This door closes the front of an equipment cabinet, in an opening 750 mm wide and 613 mm high, and must open at least 110 degrees by hand. It hangs on two upright 6 mm shoulder screws, above and below, 13.2 mm in from the opening's right edge and 8 mm behind the cabinet's front; the frame's uprights lie 20 mm behind that front, the left one with a 6 mm foam strip. A latch with a 12 mm shaft sits 302 mm left of the middle and 342 mm above the opening's lower edge, with two M4 screws 37 and 82 mm below the shaft. Cooling air enters through at least 0.02 m² of openings, behind which a 556 x 170 mm filter mat is centred 127 mm above the lower edge. Sixty a year, indoors.

A flat sheet this large would flex and has nowhere to take the pivots, so I fold a shallow pan from 1.5 mm DC01. It measures 744 x 609 mm, which leaves 3 mm at the sides and 2 mm above and below. The folds are 16 mm deep, so the foam is squeezed from 6 to 4 mm.

The fold on the pivot side is only 12 mm deep. At 16 mm its edge would swing on a radius of √(10.2² + 8²) = 13 mm, and the upright is 12 mm behind the pivot; at 12 mm deep the radius is 11 mm.

Nine columns of eight slots, 46 x 7 mm, give 72 x 311 mm² = 0.022 m² and stay within the filter. All are laser-cut with the outline. The 6.3 mm pivot holes lie close to a bend, which would pull them out of round, so they are drilled after folding.

The part in FreeCAD (millimetres):

```python
"""Door. Its origin is the middle of its front face, with x to the right, y up and z out of the cabinet. The heights among the constants count from the floor, 150 below the opening's lower edge."""

import math
import FreeCAD as App
import Part
from FreeCAD import Vector

WIDTH = 850
UNDER = 125
SKIN = 1.5
POST_FRONT = 50
SILL_H = 25
OPENING_X = WIDTH / 2 - POST_FRONT
DOOR_X, DOOR_Z, DOOR_DEPTH, PIVOT_IN = OPENING_X - 3, (UNDER + SILL_H + 2, 761), 16, 10.2
PIVOT = (DOOR_X - PIVOT_IN, -DOOR_DEPTH / 2)
FASCIA_Z = DOOR_Z[1] + 2
VENT_COLUMNS, VENT_ROWS, VENT_PITCH, VENT, VENT_Z = 9, 8, (61, 20.5), (46, 7), 205
LATCH_X, LATCH_Z, LATCH_AXIS_Z = -302, 455, 492
PIVOT_GRIP = 6


def line(a, b):
    return Part.LineSegment(a, b).toShape()


def arc(a, m, b):
    return Part.Arc(a, m, b).toShape()


def flange(axis, edge, start, end, depth, thickness):
    """A bend and its flange on a sheet whose outer face is z = 0: along axis, with its outside at edge, down to -depth."""
    side, outer = math.copysign(1, edge), 2 * thickness
    foot = edge - side * (outer + 0.5)
    centre, inside = edge - side * outer, edge - side * thickness

    def at(u, v):
        return Vector(start, u, v) if axis == "X" else Vector(u, start, v)

    def mid_bend(radius):
        reach = radius * math.sqrt(0.5)
        return at(centre + side * reach, reach - outer)

    profile = Part.Wire([
        line(at(foot, 0), at(centre, 0)),
        arc(at(centre, 0), mid_bend(outer), at(edge, -outer)),
        line(at(edge, -outer), at(edge, -depth)),
        line(at(edge, -depth), at(inside, -depth)),
        line(at(inside, -depth), at(inside, -outer)),
        arc(at(inside, -outer), mid_bend(thickness), at(centre, -thickness)),
        line(at(centre, -thickness), at(foot, -thickness)),
        line(at(foot, -thickness), at(foot, 0)),
    ])
    way = Vector(1, 0, 0) if axis == "X" else Vector(0, 1, 0)
    return Part.Face(profile).extrude(way * (end - start))


def slot(x, y, length, width):
    """A vent slot through the skin, centred at x, y."""
    r = width / 2
    u = length / 2 - r
    profile = Part.Wire([
        line(Vector(x - u, y - r, 0), Vector(x + u, y - r, 0)),
        arc(Vector(x + u, y - r, 0), Vector(x + u + r, y, 0), Vector(x + u, y + r, 0)),
        line(Vector(x + u, y + r, 0), Vector(x - u, y + r, 0)),
        arc(Vector(x - u, y + r, 0), Vector(x - u - r, y, 0), Vector(x - u, y - r, 0)),
    ])
    return Part.Face(profile).extrude(Vector(0, 0, -SKIN))


def middle(span):
    return (span[0] + span[1]) / 2


def half(span):
    return (span[1] - span[0]) / 2


high, bend = half(DOOR_Z), 2 * SKIN
door = Part.makeBox(2 * (DOOR_X - bend), 2 * (high - bend), SKIN, Vector(bend - DOOR_X, bend - high, -SKIN))
flanges = []
for side in (-1, 1):
    flanges.append(flange("X", side * high, bend + 0.5 - DOOR_X, DOOR_X - bend - 0.5, DOOR_DEPTH, SKIN))
    flanges.append(flange("Y", side * DOOR_X, bend + 0.5 - high, high - bend - 0.5, DOOR_DEPTH - 4 * (side > 0), SKIN))  # shorter where it swings past the frame
door = door.multiFuse(flanges).removeSplitter()

holes = []
for column in range(VENT_COLUMNS):
    for row in range(VENT_ROWS):
        x = (column - (VENT_COLUMNS - 1) / 2) * VENT_PITCH[0]
        y = VENT_Z + row * VENT_PITCH[1] - middle(DOOR_Z)
        holes.append(slot(x, y, *VENT))

# latch and its two M4 screws
for diameter, z in ((13, LATCH_AXIS_Z), (4.5, LATCH_Z - 45), (4.5, LATCH_Z)):
    holes.append(Part.makeCylinder(diameter / 2, SKIN, Vector(LATCH_X, z - middle(DOOR_Z), -SKIN)))

# pivots, through the lower and upper flanges
for z, way in ((UNDER + SILL_H, 1), (FASCIA_Z, -1)):
    holes.append(Part.makeCylinder(6.3 / 2, PIVOT_GRIP, Vector(PIVOT[0], z - middle(DOOR_Z), PIVOT[1]), Vector(0, way, 0)))

result = door.cut(holes)
Part.show(result)
```
